Needed: 3,600 a year of the fixed axle for the track wheels of a mower, which run in mud and carry up to 4.6 kN each. Each wheel turns on two 6204 bearings (20 mm bore, 14 mm wide) whose outer faces lie 64 mm either side of the wheel's middle, and it stands between two steel walls 136 mm apart, drawn together by one M12 bolt through the middle. Wheel, bearings and axle must stay together as one unit that drops in between the walls before the bolt is fitted.

A hollow axle lets one through bolt do all the holding, so I start from bright C45 tube, 25 mm outside and 13 mm inside. Each end is turned to 20 mm for its bearing, and the 25 mm middle forms the shoulders, 50 mm from the centre. A 1.3 mm groove outside each bearing takes a 1.2 mm circlip, which keeps the wheel together on the bench. The axle is 135.4 mm long, 0.6 less than the gap: it drops in freely, and the bolt then pulls the walls onto its ends. Each bearing passes 2.3 kN to the wall 10.7 mm away. That is 24.6 N m, or 38 MPa in the 20 mm section. The tube is zinc plated, with the bearing seats masked.

CAD program (build123d, mm):

```python
"""Wheel axle. A tube; circlips keep the bearings on it, so that the wheel goes in as one."""

from math import acos, sin, tan
from build123d import *

HUB_L = 128
WHEEL_SPAN, AXLE_SHORT = 136, 0.3  # the axle stops short of the walls, so that it drops in; its bolt draws them onto its ends
WHEEL_AXLE = (13, 25)
WHEEL_CLIP = (19, 1.3, 1.2)  # DIN 471 for a 20 shaft: groove, its width, the ring's thickness
B6204 = (20, 47, 14, 28.6)


def facing_up(edges):
    face = Face(Wire(edges))
    return face if face.normal_at().Z > 0 else -face


def outline(*corners):
    """A closed outline through corners (x, y) or (x, y, radius)."""
    points, arcs = [Vector(c[0], c[1]) for c in corners], []
    for k, (p, c) in enumerate(zip(points, corners)):
        r = c[2] if len(c) > 2 else 0
        a, b = (points[k - 1] - p).normalized(), (points[(k + 1) % len(points)] - p).normalized()
        half = acos(max(-1, min(1, a.dot(b)))) / 2
        arcs.append((p + a * r / tan(half), p + (a + b).normalized() * (r / sin(half) - r), p + b * r / tan(half)) if r else (p, None, p))
    edges = []
    for (start, middle, end), following in zip(arcs, arcs[1:] + arcs[:1]):
        if middle is not None:
            edges.append(Edge.make_three_point_arc(start, middle, end))
        if (following[0] - end).length > 1e-5:
            edges.append(Edge.make_line(end, following[0]))
    return facing_up(edges)


def turn(*profile, mode=Mode.ADD, place=Location()):
    """Revolves a profile of (radius, z) about z."""
    add(place * Solid.revolve(Plane.XZ * outline(*profile), 360, Axis.Z), mode=mode)


WHEEL_BEARING_AT = HUB_L / 2 - B6204[2]

end, shoulder, r, (bore, d), (groove, width, _) = WHEEL_SPAN / 2 - AXLE_SHORT, WHEEL_BEARING_AT, B6204[0] / 2, WHEEL_AXLE, WHEEL_CLIP
half = [(d / 2, shoulder), (r, shoulder), (r, HUB_L / 2), (groove / 2, HUB_L / 2), (groove / 2, HUB_L / 2 + width), (r, HUB_L / 2 + width), (r, end - 0.6), (r - 0.6, end), (bore / 2, end)]
with BuildPart() as axle:
    turn(*half, *((x, -z) for x, z in half[::-1]))

result = axle.part
```
